Job: stiffen the joint between a mower's side plate and the front of its track beam.

The side plate is upright, 3 mm S355. The beam's flat top meets the plate's outer face at a right angle; take that corner as datum. Inside the plate, a box rail runs lengthwise from 147.5 to 197.5 mm above the corner. Outside, the rubber track's inner edge passes 25 mm from the plate and wanders a few millimetres.

When the mower turns on the spot, a quarter of its 248 kg weight (608 N) acts at the wheel, 100 mm out from the plate, and as much again sideways at the ground, 152 mm below the corner. Together that is 153 N m, reversing with each turn. Assume this piece takes it all. Mud and wet grass collect here. 1,000 a year.

With only 25 mm beside the track, a broad triangular gusset won't fit. A narrow upright rib does: 18 mm deep, which leaves the track 7 mm.

It is 188 mm tall, so its top overlaps the rail behind the plate by about 40 mm. The load then reaches the tube instead of bending thin sheet above the weld.

The rib is 6 mm S355, laser cut. With a 30 mm strip of the side plate acting with it, the section modulus is about 600 mm³, and 153 N m gives 255 MPa. That is below the 355 MPa yield, but leaves little for fatigue if the rib really carries everything, so the welds at its foot need a durability test.

The outer top corner is rounded to 12 mm beside the track. Two straight edges are all the welder has to fit.

The part in OpenSCAD (millimetres):

```openscad
// Front rib.

$fn = 96;

LUG_T = 6;
BEAM_TOP_Z = 152;
GUSSET_TOP_Z = 340;
RIB_W = 18;
CORNER_R = 12;

high = GUSSET_TOP_Z - BEAM_TOP_Z;

module outline() {
    hull() {
        square([RIB_W, high - CORNER_R]);
        square([RIB_W - CORNER_R, high]);
        translate([RIB_W - CORNER_R, high - CORNER_R])
            circle(r = CORNER_R);
    }
}

// The corner circle is wider than the rib's flat top, so keep it inside the rib.
module rib() {
    linear_extrude(height = LUG_T, center = true)
        intersection() {
            outline();
            square([RIB_W, high]);
        }
}

rib();
```
